- Ground contact of a strut that a person sits on: it must grip, soften each step and spare the floor.
- It goes on a metal plate, 28 mm across and 6 mm high, whose lower edge has a 2 mm bevel. Datum: the plate's lower face.
- The floor is 8 mm below the datum.
- Load: 600 N, with the strut leaning up to about 30 degrees.
- A yoke swings right round beneath the foot, about a cross axis 18.85 mm above the datum. Its inner edge passes 34 mm from that axis and must not touch. Nor must its arms, which leave 38.5 mm between them where they sweep past the plate's top.
- Workshop floors with oil, grit and water.
- Yearly: 100 pieces. Money for tooling is short.

Oily floors call for nitrile rubber. The shape is a plain cup, so it can be pressed in a simple two-part mould that parts at the rim, which is affordable at this volume.

The cup is 36 mm across and 14 mm high. Its 8 mm sole gives the softness, and a 4 mm wall surrounds the plate to its full height, so no metal edge meets the floor when the strut leans. The pocket copies the plate's bevel and gives a close surface for bonding.

The lower edge is rounded to 10 mm. The leaning strut then rolls on rubber instead of tipping over a corner. The rounding also makes room for the yoke: a square corner would pass its inner edge with 1.7 mm to spare, the round one leaves over 5 mm. The yoke's arms pass the cup's rim with just over 1 mm on each side, so the cup must not grow wider. Upright, a smooth flat middle of 16 mm would carry 600 N at about 3 MPa before the rubber spreads.

A smooth sole would miss the grip that the brief asks for: oil and water stay under it as a film, while a push along a strut at 30 degrees needs a friction of tan 30° = 0.58. So the sole has four grooves each way, 1.5 mm wide, 3 mm deep and at 6 mm pitch, that run out through the rounded edge. The same two-part mould forms them. Above them 5 mm of rubber is left under the plate. They leave about 60% of the flat middle, which then carries about 4.9 MPa. At full lean the pad stands on its rounding, 13 mm off centre, where the grooves are still 1.7 mm deep. Grip on an oily floor at full lean is still to be tried before anyone sits on it. Grooves alone are unlikely to be enough: on oil even a good grooved sole gives only about 0.3, which holds a lean of about 17°. Unless the trial shows 0.58, the pad still misses this need, and nobody may sit on the strut where the floor is oily.

The model, in CadQuery:

```python
"""Foot pad. z points up; the datum, the plate's lower face, lies at z = -30 and the floor at z = -38."""

import cadquery as cq

FOOT_H = 38
PLATE_D, PLATE_Z, PAD_D = 28, (-30, -24), 36
SOLE_GROOVES, SOLE_GROOVE_W, SOLE_GROOVE_DEPTH = (-9, -3, 3, 9), 1.5, 3  # both ways across the sole, to let oil and water out

pad = (
    cq.Workplane("XZ")
    .moveTo(0, -FOOT_H)
    .lineTo(PAD_D / 2 - 10, -FOOT_H)
    .tangentArcPoint((PAD_D / 2, -FOOT_H + 10), relative=False)
    .lineTo(PAD_D / 2, PLATE_Z[1])
    .lineTo(PLATE_D / 2, PLATE_Z[1])
    .lineTo(PLATE_D / 2, PLATE_Z[0] + 2)
    .lineTo(PLATE_D / 2 - 2, PLATE_Z[0])
    .lineTo(0, PLATE_Z[0])
    .close()
    .revolve(360, (0, 0, 0), (0, 1, 0))
)

# the grooves run out through the rounded edge
sole = cq.Workplane("XY", origin=(0, 0, -FOOT_H))
grooves_y = (
    sole.pushPoints([(x, 0) for x in SOLE_GROOVES])
    .rect(SOLE_GROOVE_W, PAD_D)
    .extrude(SOLE_GROOVE_DEPTH, both=True)
)
grooves_x = (
    sole.pushPoints([(0, y) for y in SOLE_GROOVES])
    .rect(PAD_D, SOLE_GROOVE_W)
    .extrude(SOLE_GROOVE_DEPTH, both=True)
)

result = pad.cut(grooves_y).cut(grooves_x)
```
